A hinged, latched lid has to close a portable water tank tightly enough to carry it full, and to let a small air pump hold a slight vacuum in it. The tank's outline is 116 × 188 mm with corner radii of 20 mm in front and 10 mm behind; its flat rim runs from 3.5 mm inside that outline to 6 mm outside, and the lid's seat, from 0.5 mm inside to 5 mm outside, stops 4.5 mm above the rim when latched by hand. Design the seal between them for damp air, dirty water and daily opening, at 100,000 a year.

The closed gap is 4.5 mm, so I take 6 mm foam: it is squeezed by 1.5 mm, a quarter of its thickness. That takes up some warp in two large mouldings and still lets a hand close the latch. The cells are closed, because open foam would soak up dirty water and leak air.

The ring follows the tank's outline on its inside and reaches 4.6 mm beyond it. It therefore lies wholly on both faces, with 0.4 mm left to the lid's skirt and 0.5 mm to the seat's inner edge. A steel-rule die cuts it from sheet in one piece, so there is no joint to leak at a corner. It is glued into the lid, where it stays out of the way when the tank is filled. The section is a plain rectangle, which is all that a die can cut.

The model, in OpenSCAD:

```openscad
// Lid gasket.

$fn = 96;

TANK_HALF = 58;
TANK_Y = [-225, -37];
TANK_R = [20, 10];

GASKET_T = 6;

module tank_plan(i = 0) {
    hull()
        for (side = [-1, 1]) {
            translate([side * (TANK_HALF - TANK_R[0]), TANK_Y[0] + TANK_R[0]])
                circle(r = TANK_R[0] - i);
            translate([side * (TANK_HALF - TANK_R[1]), TANK_Y[1] - TANK_R[1]])
                circle(r = TANK_R[1] - i);
        }
}

module lid_gasket() {
    linear_extrude(height = GASKET_T)
        difference() {
            tank_plan(-4.6);
            tank_plan(0);
        }
}

lid_gasket();
```
